In a small tracked vehicle this piece joins a plastic drive wheel to its gearmotor and carries the wheel's load into a bush. Take the wheel's inner face as datum and measure toward the hull. The wheel has a blind hole 4.5 mm across and 3.8 mm deep. A bronze bush, bore 6.00 mm and flange 14 mm, lies from 1.1 to 7.1 mm. Behind it is a slot 12.4 mm wide, open upward, ending at a wall at 9.6 mm. The motor's 3 mm shaft, 2.5 mm over its flat, comes through that wall and ends 0.6 mm short of the datum; it may carry torque only. Expect 33 N radially at the wheel's middle, 2.4 mm outside the datum, a 30 N sideways knock 16 mm from the axis, and 0.12 N m when stalled. The wheel must stay in line within a few tenths of a millimetre. Twenty a year.

The bush takes the load and the motor gives only torque, so the hub is a sleeve: a 5.98 mm journal outside, and inside a D bore with 0.06 mm of play that slides on the shaft. It is turned from 303 stainless, which cuts easily and doesn't rust. Journal, collar and spigot are cut in one chucking so that the wheel runs true.

The 9 mm collar bears on the bush's flange. An E-clip in a 5 mm groove, 7.2 mm from the wheel, holds the other end and leaves 0.25 mm of float. Under the groove the wall is still 0.97 mm.

The knurled spigot, 4.54 x 3.4 mm, is melted into the wheel. At stall its surface carries 0.12 N m / 2.27 mm = 53 N, about 1.1 MPa over 48 mm². A 3.1 mm relief inside it gives the broach room to run out. The knock bends the spigot with 480 N mm, or 67 MPa, well inside the steel's strength.

The model, in build123d:

```python
"""Sprocket hub."""

from build123d import *

SPIGOT_D, SPIGOT_L = 4.54, 3.4  # end of hub or axle as turned; its knurl raises it by 0.3
SHAFT_D = 3
SHAFT_FLAT = 2.5
HUB_BUSH = dict(bore=6, d=10, length=6, flange_d=14, flange_t=2, edge=0.3)
HUB_CLIP = dict(groove=5, groove_w=0.75, d=11, t=0.7, mouth=4.11)  # DIN 6799 5
HUB_JOURNAL, HUB_COLLAR_D, HUB_COLLAR_L, HUB_TAIL, END_FLOAT, SHAFT_PLAY = 5.98, 9, 1, 1.4, 0.1, 0.06
HUB_RELIEF = 3.1  # in the spigot, where the broach runs out
CHAMFER = 0.3
HUB_GROOVE_AT = HUB_COLLAR_L + HUB_BUSH["length"] + 2 * END_FLOAT  # from the wheel
HUB_L = HUB_GROOVE_AT + HUB_CLIP["groove_w"] + HUB_TAIL
HUB_BORE, HUB_FLAT = SHAFT_D + SHAFT_PLAY, SHAFT_FLAT - SHAFT_D / 2 + SHAFT_PLAY / 2
UP = (Align.CENTER, Align.CENTER, Align.MIN)
DOWN = (Align.CENTER, Align.CENTER, Align.MAX)


def stub_axle(collar_d, collar_l, journal_d, length, groove_at, clip):
    """A wheel seats on its collar at z = 0, and the spigot is melted into it. The journal runs between the collar and a clip.
    z points away from the hull, so the brief's distances lie along -z."""
    with BuildPart() as axle:
        Cylinder(collar_d / 2, collar_l, align=DOWN)
        chamfer(axle.edges().group_by(Axis.Z)[0], CHAMFER)
        Cylinder(SPIGOT_D / 2, SPIGOT_L, align=UP)
        Cylinder(journal_d / 2, length, align=DOWN)
        ends = axle.edges().group_by(Axis.Z)
        chamfer(ends[0] + ends[-1], CHAMFER)
        with BuildSketch(Plane.XY.offset(-groove_at)):
            Circle(journal_d)
            Circle(clip["groove"] / 2, mode=Mode.SUBTRACT)
        extrude(amount=-clip["groove_w"], mode=Mode.SUBTRACT)
    return axle.part


# Its bore slides on the N20's 3 mm D shaft, with the flat at +y
axle = stub_axle(HUB_COLLAR_D, HUB_COLLAR_L, HUB_JOURNAL, HUB_L, HUB_GROOVE_AT, HUB_CLIP)
with BuildPart() as hub:
    add(axle)
    with BuildSketch():
        Circle(HUB_BORE / 2)
        split(bisect_by=Plane.XZ.offset(-HUB_FLAT))
    extrude(amount=-HUB_L, mode=Mode.SUBTRACT)
    Cylinder(HUB_RELIEF / 2, SPIGOT_L, align=UP, mode=Mode.SUBTRACT)
    with Locations((0, 0, -HUB_L)):
        Cone(HUB_BORE / 2 + CHAMFER, 0, HUB_BORE / 2 + CHAMFER, align=UP, mode=Mode.SUBTRACT)

result = hub.part
```
